Two front doors on a driverless truck meet at its centreline. They need a post between them to latch against.

- Datum: the truck's centreline, the foremost point of the nose and the floor.
- Below, the skirt ends at 428 mm. Above, the top plate's underside is at 1,102.3 mm, with a vertical clearance hole for M8 on the centreline, 19 mm back.
- A deck edge stands 38.1 mm back, with a horizontal M8 thread on the centreline at 464 mm.
- The doors' free edges are 28.7 mm from the centreline.
- Each door has a cam at 920 mm. Turned shut, it reaches to 16 mm from the centreline, with its front face 39 mm back. It must catch at least 8 mm.
- Someone may pull on a shut door with 300 N.
- Dry hall, visible from the front; 30 a year.

The cams set the depth. A bar from the nose line back to 38.1 mm leaves them about 1 mm, so they swing behind it freely and catch when the door is pulled. It also lands flat on the deck edge.

Flat bar of 50.8 x 38.1 mm in S235 comes in that size, so the post is sawn to 672.3 mm, drilled, tapped and powder coated. Its half width of 25.4 mm gives each cam 9 mm of hold and leaves about 3 mm to each door edge.

One M8 screw runs through a 9 mm cross hole, 34 mm from the foot, into the deck. Another comes down through the top plate into a thread 18 mm deep in the bar's end.

Strength doesn't decide anything: 300 N at the cams over 638 mm between the screws makes 39 N m, or about 3 MPa.

The part in CadQuery (millimetres):

```python
"""Centre strip. It stands between the front doors, whose cams reach behind it.

The origin is the middle of its foot: 430 above the floor and 19.05 behind the tip of the nose.
"""

import math
import cadquery as cq


def tan(a):
    return math.tan(math.radians(a))


TOP_T = 12.7
DECK_T = 31.75
PITCH = {3: 0.5, 4: 0.7, 5: 0.8, 6: 1, 8: 1.25, 10: 1.5, 12: 1.75, 16: 2, 20: 2.5}
CLEARANCE = {3: 3.4, 4: 4.5, 5: 5.5, 6: 6.6, 8: 9, 10: 11, 12: 13.5, 16: 17.5, 20: 22}
SHOULDER = 1115
WALL_TOP = SHOULDER - TOP_T
DECK_TOP = 480
NOTCH_TOP = 430
STRIP_W = 50.8
STRIP_D = 38.1
STRIP_SCREW_Z = DECK_TOP - DECK_T / 2


def blind_tap(d, depth):
    """Blind thread, with the tap drill three pitches deeper."""
    core, floor = (d - PITCH[d]) / 2, depth + 3 * PITCH[d]
    return (
        cq.Workplane("XZ")
        .polyline([(0, 1), (d / 2, 1), (d / 2, -depth), (core, -depth), (core, -floor), (0, -floor - core * tan(31))])
        .close()
        .revolve(360, (0, 0, 0), (0, 1, 0))
    )


top = WALL_TOP - NOTCH_TOP
screw_hole = (
    cq.Workplane("XZ", origin=(0, 0, STRIP_SCREW_Z - NOTCH_TOP))
    .circle(CLEARANCE[8] / 2)
    .extrude(STRIP_D, both=True)
)
strip = (
    cq.Workplane("XY")
    .box(STRIP_W, STRIP_D, top, centered=(True, True, False))
    .cut(blind_tap(8, 18).translate((0, 0, top)))
    .cut(screw_hole)
)

result = strip
```
